- Keeps two ball bearings apart in the steering head of a small rover.
- Bearings 17 × 30 × 7, both in one 30 mm bore. Up to 22 mm of depth is free for the two, whatever lies between them, and the spindle's snap ring above, whose groove takes 1.3 mm.
- The outer rings' faces run from 25.8 to 30 mm across. The inner rings turn, and so does the 17 mm spindle.
- A force of 62 N at the ground, 225 mm below the lower bearing's middle, tips the spindle. Each bearing stands 2.5 kN; stay below half of that.
- The rover's weight passes from the upper outer ring to the lower one: 128 N if one wheel takes it all.
- Eight a year.

The length follows from the tipping load. With the bearings touching, their middles are 7 mm apart and the upper one sees 62 × 225 / 7 = 2.0 kN, too much. A 6 mm spacer puts them 13 apart: 1.07 kN above and 1.13 kN below, both under half of 2.5. The stack is then 20 mm deep, or 21.3 with the snap ring's groove, inside the 22 allowed.

It may touch only the outer rings. A bore of 27.2 stays 0.7 mm a side outside the rings' inner edge, clear of seals and spindle. Outside it is 29.8, so it drops into the bore without pressing.

That leaves a 1.3 mm wall with 116 mm² of section, and 128 N gives about 1 MPa. Strength decides nothing, so it is 6061 bar, drilled, turned and parted off, with the outer edges broken to slide in.

The part in CadQuery (millimetres):

```python
"""Bearing spacer. Spreads the steering bearings"""

import cadquery as cq

B6903_OUTSIDE = 30
SPACER_L = 6

result = (
    cq.Workplane("XY")
    .circle((B6903_OUTSIDE - 0.2) / 2)
    .extrude(SPACER_L)
    .faces("<Z or >Z")
    .edges()
    .chamfer(0.3)
    .cut(cq.Workplane("XY").circle(27.2 / 2).extrude(SPACER_L))
)
```
